Locates the foot of a lift-off cabinet door. Two pins a door, four doors a machine: 3,200 a year.

- The door stands on the cabinet floor on its own lower edge; the pins carry no weight. They stop the foot sliding, against a push of about 50 N.
- Datum: top of the cabinet floor, which is also the underside of the door's lower wall.
- That wall is 1.2 mm steel with a 6.5 hole, its centre 17 behind the door's outer face. The wall is 25 deep. Above it, 38.8 mm is free under a foam lining.
- The floor is 3 mm steel with a 9 hole under each pin.
- The door is tilted outward up to 17 degrees and then lifted off, and is dropped back in by feel.
- The door is powder coated after the pins are in.

The pin must find its hole blind and never drop out of the door. I turn it from S235 bar, which welds readily to the door and takes the same coat. At 3,200 a year it is a quick job on a bar lathe.

The shank is 6 mm, so it passes the door's 6.5 mm hole and has 1.5 mm all round in the floor's 9 mm hole. That play lets the door tilt before it lifts. The shank runs 8 mm at full diameter, enough to pass both sheets. A 3 mm long taper down to 3.6 mm then leads it into the hole.

The head is 14 mm across and 2 mm thick. It sits inside the door, where it cannot pull through and gives the weld an edge. It ends 1 mm short of the wall's inner edge.

The part in build123d (millimetres):

```python
"""Door pin. z points up; z = 0 is the head's underside, on top of the door's lower wall, 1.2 above the cabinet floor."""

import math
from build123d import *

HOME = Location()


def rounded_path(points, radii, closed=False):
    """Lines from point to point, with an arc at each corner that has a radius."""
    points, corners = [Vector(p) for p in points], []
    for k, (p, radius) in enumerate(zip(points, radii)):
        if not radius:
            corners.append((p, None, p))
            continue
        back, on = (points[k - 1] - p).normalized(), (points[(k + 1) % len(points)] - p).normalized()
        half = math.acos(back.dot(on)) / 2
        leg = radius / math.tan(half)
        corners.append((p + back * leg, p + (back + on).normalized() * (radius / math.sin(half) - radius), p + on * leg))
    edges = []
    for k, (start, middle, end) in enumerate(corners):
        if middle is not None:
            edges.append(Edge.make_three_point_arc(start, middle, end))
        following = corners[(k + 1) % len(corners)][0]
        if (closed or k < len(corners) - 1) and (following - end).length > 1e-6:
            edges.append(Edge.make_line(end, following))
    return edges


def outline(points):
    """A closed outline in XY from (x, y) or (x, y, corner radius)."""
    return Wire(rounded_path([p[:2] for p in points], [p[2] if len(p) > 2 else 0 for p in points], closed=True))


def revolved(profile, mode=Mode.ADD, place=HOME):
    """Revolves a closed profile of (r, z) or (r, z, corner radius) about z."""
    add(place * Solid.revolve(Plane.XZ * Face(outline(profile)), 360, Axis.Z), mode=mode)


with BuildPart() as pin:
    revolved([(0, 2), (7, 2), (7, 0), (3, 0), (3, -8), (1.8, -11), (0, -11)])

result = pin.part
```
